A tape feeder advances 4, 8 or 12 mm, depending on how far a lever may swing back before each feed. This part is the adjustable stop for that swing. Datum: shaft axis, with z=0 at the seat.
- Shaft end: ten splines, 8 mm across, 0.8 mm high, 1.4 mm long, 0.68 mm wide at the root and 0.17 mm at the tip, with one centred on 0°. An M4 countersunk screw on the axis holds the part down. The shaft's end is countersunk to 6.1 mm, so that the screw's head bears on the part alone.
- Lever peg: 5 mm diameter, 11 mm from the axis, reaching to z=2.3. It rests at −55° and swings clockwise.
- Stop the peg after 17°, 29° or 41°, with no setting possible between these.
- Changing the setting: slacken the screw, but leave it in.
- Peg force: up to 100 N, once per pick, up to five times a second.
- Stay within 16 mm of the axis, and within 12 mm between 60° and 110°, where other pins pass. In every setting stay below y=7.5 as well: the tape guide's edge lies at about y=7.8, level with the part.
- Quantity: 3,000 a year.

The three stops lie 12° apart, so the plate has 30 notches that fit over the ten splines. Each notch is one setting, and nothing between them is possible.

It is 3 mm tempered 42CrMo4, laser-cut, countersunk, broached and nickel plated. The peg's torque is 100 N × 11 mm = 1.1 N·m, or about 31 N on each spline at 3.6 mm radius.

The stop edge is straight and runs parallel to a radius, offset by 2.5 mm. That is half the peg's diameter, so the peg meets it squarely. About 7 mm of plate stands behind the edge where the peg meets it.

Only 1.4 mm of the notches engages. Backing the screw off 2.5 turns gives 1.75 mm of lift, enough to turn the plate with the screw still in. At least 1.1 mm of steel remains around the countersink.

The part in build123d (millimetres):

```python
"""Pitch plate. Its straight edge stops the swing lever's peg. With its screw slackened it lifts off the splines: each notch further on takes 4 mm off the pitch."""

from math import atan2, degrees
from build123d import *

O = Vector(0, 0)


def polar(radius, angle, about=O):
    return about + Vector(radius, 0).rotate(Axis.Z, angle)


def heading(a, b):
    return degrees(atan2(b.Y - a.Y, b.X - a.X))


SPROCKET = Vector(26.5, 38)
TEETH = 30
STEP = 360 / TEETH
SWING = 3 * STEP + 5                     # three teeth and overtravel: the 12 mm pitch
PITCH_PEG = polar(11, -55, SPROCKET)
PITCH_T, STOP_PEG_D = 3, 5
PITCH_BORE = 6.9
PITCH_SINK = 8.96
MODULE = 0.8


def outline(*corners, about=O):
    """A polygon of (x, y), (x, y, radius) or (point, radius) corners, with its origin at about."""
    corners = [(c[0].X, c[0].Y, c[1]) if isinstance(c, tuple) and isinstance(c[0], Vector) else (*c, 0)[:3] for c in corners]
    corners = [(Vector(x, y) - about, radius) for x, y, radius in corners]
    with BuildSketch() as sketch:
        Polygon(*[point for point, _ in corners], align=None)
        for point, radius in corners:
            if radius:
                fillet(sketch.vertices().sort_by_distance(point)[0], radius)
    return sketch.sketch


def gear(teeth, module=MODULE, flank=((-1.25, 0.31), (0, 0.25), (1, 0.11))):
    """A ring of teeth, here the notches for the splines. flank: heights in modules and half widths in pitches."""
    pitch, step = module * teeth / 2, 360 / teeth
    tooth = [(r, -a) for r, a in flank] + list(flank[::-1])
    return outline(*[polar(pitch + r * module, (k + a) * step) for k in range(teeth) for r, a in tooth])


def plain_pitch_plate():
    edge = [(Vector(reach, -STOP_PEG_D / 2).rotate(Axis.Z, heading(SPROCKET, PITCH_PEG) - SWING), 1) for reach in (13.5, 6.5)]
    with BuildPart() as plate:
        extrude(outline(*edge, (7, -4.5, 4), (5.5, 6.5, 5), (-12, 4.5, 2), (-12, -11.5, 6)), PITCH_T)
        with Locations((0, 0, PITCH_T)):
            CounterSinkHole(PITCH_BORE / 2, PITCH_SINK / 2, counter_sink_angle=90)
    return plate.part


def pitch_socket():
    return gear(TEETH, 0.25, ((-1.05, 0.38), (1.2, 0.11)))


with BuildPart() as plate:
    add(plain_pitch_plate())
    extrude(pitch_socket(), PITCH_T, mode=Mode.SUBTRACT)

result = plate.part
```
